Between the base and casing of a turbomolecular pump stands a ring that houses the drag stage and the last rotor row (Ø300, 184 to 191 high); sizes are in millimetres, heights from the pump's underside. At 66 it meets the Ø350 base, with a Ø251.94 lip 4 high, a 4 mm O-ring in a groove from Ø270 to Ø280.4 and ten M10 screws on Ø320 at 8, 49, 95, 126, 162° and opposite; inside sits the drag stator (Ø231.94 from 78, Ø272 flange from 161 to 175, twelve M8 screws on Ø252 entering 14.5); at 188 sits the casing (Ø344 bore, Ø386 outside, 24 M8 threads on Ø368), sealed by a 4 mm O-ring of Ø344 inside that needs a groove in the ring, and at 193 the first stator rim (Ø319.8), with a spacer lip from Ø320.1 to Ø337 reaching down to 191.2. It holds vacuum and bears 6 kN on that rim, 19 kNm if the rotor seizes, and exhaust with chlorine and fluorine compounds; build 500 a year.

Four neighbours must share one axis here, so their seats are turned into one 6061-T6 ring forging, nickel plated where gas passes. Bores of 252 and 232 mm locate it on the base and the drag stator in it. A lip 343.8 mm across stands 5 mm above the upper joint and centres the casing. Beside the stator's seat, a recess 3 mm deep takes the spacer's lip. Below the last blades a funnel narrows from 304 to 273 mm and leads gas into the drag stage.

Casing screws come up through a 20 mm flange. At 184 mm radius their 13 mm heads pass 2.5 mm outside the drum, so the drum leaves room for a key from below. The 296 mm waist still leaves 32 mm of metal round the drag stator's body. A seizure puts 19,000 / (12 × 0.126) = 12.6 kN on each drag screw, or 109 MPa on 8 × 14.5 mm of thread.

The model, in FreeCAD:

```python
"""Base ring."""

import FreeCAD as App
import Part
from FreeCAD import Vector
from math import cos, radians, sin, sqrt, tan

LOWER_R = 193
CASING_BORE_R = 172
JOINT_Z = 188
CASING_SCREW_R = 184
REGISTER_R = 169  # inside of the base ring's lip that centres the casing
RIM_Z, COLLAR_R, COLLAR_Z, WAIST_R = 168, 153, 150, 148
DRUM_R = 175
DRUM_Z = 118
BASE_Z = 66
EXHAUST_R = 126
SEAL_W = 5.2
SEAL_H = 3.05
BOLT_R, BASE_SCREW_ANGLES = 160, (8, 49, 95, 126, 162)
SKIRT_Z = 78
STATORS = {"inlet": ((316,), 54, 22, 40, 1.5), "upper": ((287,), 63, 23, 34, 1.5),
           "middle": ((265.5, 244), 74, 31, 27, 1.2), "lower": ((227, 210, 193), 88, 29, 20, 1.2)}
SPACER_R = 152
STATOR_R = 160
NEST = 3
STACK_Z = min(STATORS["lower"][0])
DRAG_R, DRAG_Z, DRAG_FLANGE_R, DRAG_FLANGE_Z = 116, 175, 136, 161  # a funnel above it gathers the last row's gas
UP = Vector(0, 0, 1)
DOWN = Vector(0, 0, -1)


def polar(r, angle, z=0):
    return Vector(r * cos(radians(angle)), r * sin(radians(angle)), z)


def circle(r, count, z, start=0):
    return [polar(r, start + 360 * i / count, z) for i in range(count)]


def plain(places, along, d, depth, **more):
    return dict(holes=places, along=along, d=d, depth=depth, **more)


def tapped(places, along, size, length, depth=None):
    pitch = {3: 0.5, 4: 0.7, 5: 0.8, 6: 1, 8: 1.25, 10: 1.5, 12: 1.75}[size]
    return plain(places, along, round(size - pitch, 1), depth or length + 3 * pitch,
                 tap=size, tap_depth=length)


def section(points):
    """Half section about z. A point is (r, z), (r, z, chamfer) or (r, z, 0, radius).

    Chamfers and radii are for square corners.
    """
    corners = [Vector(p[0], 0, p[1]) for p in points]
    path = []
    for i, (r, z, *size) in enumerate(points):
        corner = corners[i]
        if not any(size):
            path.append([corner])
            continue
        before = (corners[i - 1] - corner).normalize()
        after = (corners[(i + 1) % len(corners)] - corner).normalize()
        start, end = corner + before * size[-1], corner + after * size[-1]
        if size[0]:
            path.append([start, end])
        else:
            middle = corner + (before + after) * (size[-1] * (1 - sqrt(0.5)))
            path.append([start, middle, end])

    edges = []
    for here, there in zip(path, path[1:] + path[:1]):
        if len(here) == 2:
            edges.append(Part.LineSegment(*here).toShape())
        elif len(here) == 3:
            edges.append(Part.Arc(*here).toShape())
        edges.append(Part.LineSegment(here[-1], there[0]).toShape())
    return Part.Face(Part.Wire(edges))


def drill(piece, *patterns):
    """Cuts hole patterns into the piece; threads stand at their major diameter."""
    tools = []
    for h in patterns:
        r, depth = h["d"] / 2, h["depth"]
        mouth = h.get("tap", h["d"]) / 2
        shape = [(0, 0), (mouth, 0)]
        if h.get("tap_depth", depth) < depth:
            shape += [(mouth, h["tap_depth"]), (r, h["tap_depth"]), (r, depth)]
        else:
            shape += [(mouth, depth)]
        profile = section(shape + [(0, depth + r / tan(radians(59)))])
        hole = profile.revolve(Vector(0, 0, 0), UP, 360)
        turn = App.Rotation(UP, h["along"])
        tools += [hole.transformed(App.Placement(p, turn).toMatrix()) for p in h["holes"]]
    return piece.cut(tools)


def turned(profile, *patterns):
    piece = section(profile).revolve(Vector(0, 0, 0), UP, 360)
    return drill(piece, *patterns)


def groove(r, z, w, h):
    """A groove in a face that looks up, as met going inward."""
    return [(r + w, z), (r + w, z - h), (r, z - h), (r, z)]


CASING_TAPS = tapped(circle(CASING_SCREW_R, 24, JOINT_Z, 7.5), UP, 8, 18)


def base_screws(z):
    return [polar(BOLT_R, a + side, z) for side in (0, 180) for a in BASE_SCREW_ANGLES]


BASE_RING = [(EXHAUST_R, BASE_Z, 0.5), (DRUM_R, BASE_Z, 1), (DRUM_R, DRUM_Z, 1), (WAIST_R, DRUM_Z, 0, 7),
             (WAIST_R, COLLAR_Z), (COLLAR_R, COLLAR_Z + 5), (COLLAR_R, RIM_Z, 0, 2), (LOWER_R, RIM_Z, 1),
             (LOWER_R, JOINT_Z, 1), *groove(CASING_BORE_R - 0.1, JOINT_Z, SEAL_W, SEAL_H)[:3], (CASING_BORE_R - 0.1, STACK_Z, 0.5),
             (REGISTER_R, STACK_Z), (REGISTER_R, STACK_Z - NEST), (STATOR_R, STACK_Z - NEST), (STATOR_R, STACK_Z),
             (SPACER_R, STACK_Z), (SPACER_R, DRAG_Z + 6), (DRAG_FLANGE_R + 0.5, DRAG_Z), (DRAG_FLANGE_R + 0.5, DRAG_FLANGE_Z),
             (DRAG_R, DRAG_FLANGE_Z, 1), (DRAG_R, SKIRT_Z, 1), (EXHAUST_R, SKIRT_Z)]
CASING_SCREWS = plain(CASING_TAPS["holes"], DOWN, 9, JOINT_Z - RIM_Z + 1)
RING_TAPS = tapped(base_screws(BASE_Z), UP, 10, 22, DRUM_Z - BASE_Z + 1)
DRAG_TAPS = tapped(circle((DRAG_R + DRAG_FLANGE_R) / 2, 12, DRAG_FLANGE_Z), DOWN, 8, 18)

result = turned(BASE_RING, CASING_SCREWS, RING_TAPS, DRAG_TAPS)
Part.show(result)
```
